Inside a greased clamping plate, this sliding nut spreads two jaws and later pulls them back. Take as datum the middle of its front lower edge, with y pointing backward along the screw. The screw is M12 × 1.5 left-hand, 8 mm up, and pulls with up to 21.3 kN over 4.5 mm of travel. The jaws' ramps stand at 35° to the screw and pass through x = ±7.5, y = 0. The jaws are 14 mm high. Their tops have slots 3 mm deep, parallel to the ramps, for 3 × 6 mm dowels at x = ±11, y = −1.3. The guideway is 28 mm wide and 17.7 mm high, with 3.5 mm corner radii, and its end wall stops the nut at y = 14. We build 1,000 plates a year with one such nut in each.

The ramps slide under high pressure and the thread is pulled hard, so this is tool steel S7, milled and tapped, then hardened and ground. The thread runs right through all 14 mm, which lets the tap and the chips out.

The block is 27.6 mm wide and 17.5 mm high. It fills the guideway with little play, and the guideway stops it turning with the screw. The ramps run from 15 mm across at the nose to full width, 9 mm further back. The wall beside the thread is thinnest at the nose, at 1.5 mm.

To open the jaws, a flange 3.3 mm thick reaches 4.1 mm forward over their tops, with 0.2 mm of air below. It has two through holes for the dowels, which hang down into the slots. Rear corners of 3.5 mm radius match those of the guideway.

CAD program (CadQuery, mm):

```python
"""Front wedge."""

from math import radians, tan
import cadquery as cq

CLEAR = 0.2  # a side, on loose fits
EDGE = 0.3  # broken edges
AXIS_Z = 12
FRONT_THREAD_D = 12
WEDGE_W, WEDGE_L, WEDGE_H, RAMP_ANGLE = 27.6, 14, 17.5, 35  # ramps' angle to the spindle
NOSE_X = 7.5
PIN_D = 3
PIN_AHEAD = 1.3
FLANGE_R = 2.8
SLOPE = tan(radians(RAMP_ANGLE))
PIN_X = WEDGE_W / 2 - FLANGE_R
FLANGE_L = PIN_AHEAD + FLANGE_R
JAW_Z = 4
JAW_H = 14
CORNER_R = 3.5
ROOT_R = 0.5
PINS = [(side * PIN_X, -PIN_AHEAD) for side in (-1, 1)]
THREAD_Z = AXIS_Z - JAW_Z


def flange():
    bottom = JAW_H + CLEAR
    return (
        cq.Workplane("XY", origin=(0, -FLANGE_L, bottom))
        .box(WEDGE_W, FLANGE_L + WEDGE_L, WEDGE_H - bottom, centered=(True, False, False))
        .edges("|Z and <Y")
        .fillet(FLANGE_R)
        .edges("|Z and >Y")
        .fillet(CORNER_R)
    )


def wedge_body():
    nose, side = NOSE_X, WEDGE_W / 2
    ramp_y = (side - nose) / SLOPE
    return (
        cq.Workplane("XY")
        .polyline([(-nose, 0), (nose, 0), (side, ramp_y), (side, WEDGE_L), (-side, WEDGE_L), (-side, ramp_y)])
        .close()
        .extrude(WEDGE_H)
        .edges("|Z and >Y")
        .fillet(CORNER_R)
    )


thread_d = FRONT_THREAD_D

# Origin in the middle of the nose's lower edge
wedge = (
    wedge_body()
    .union(flange())
    .faces(">Z")
    .edges()
    .chamfer(ROOT_R)
    .copyWorkplane(cq.Workplane("XY", origin=(0, 0, WEDGE_H)))
    .pushPoints(PINS)
    .cskHole(PIN_D, PIN_D + 2 * CLEAR, 90)
    .copyWorkplane(cq.Workplane("ZX", origin=(0, WEDGE_L, THREAD_Z)))
    .cskHole(thread_d, thread_d + 2 * EDGE, 90)
)

result = wedge
```
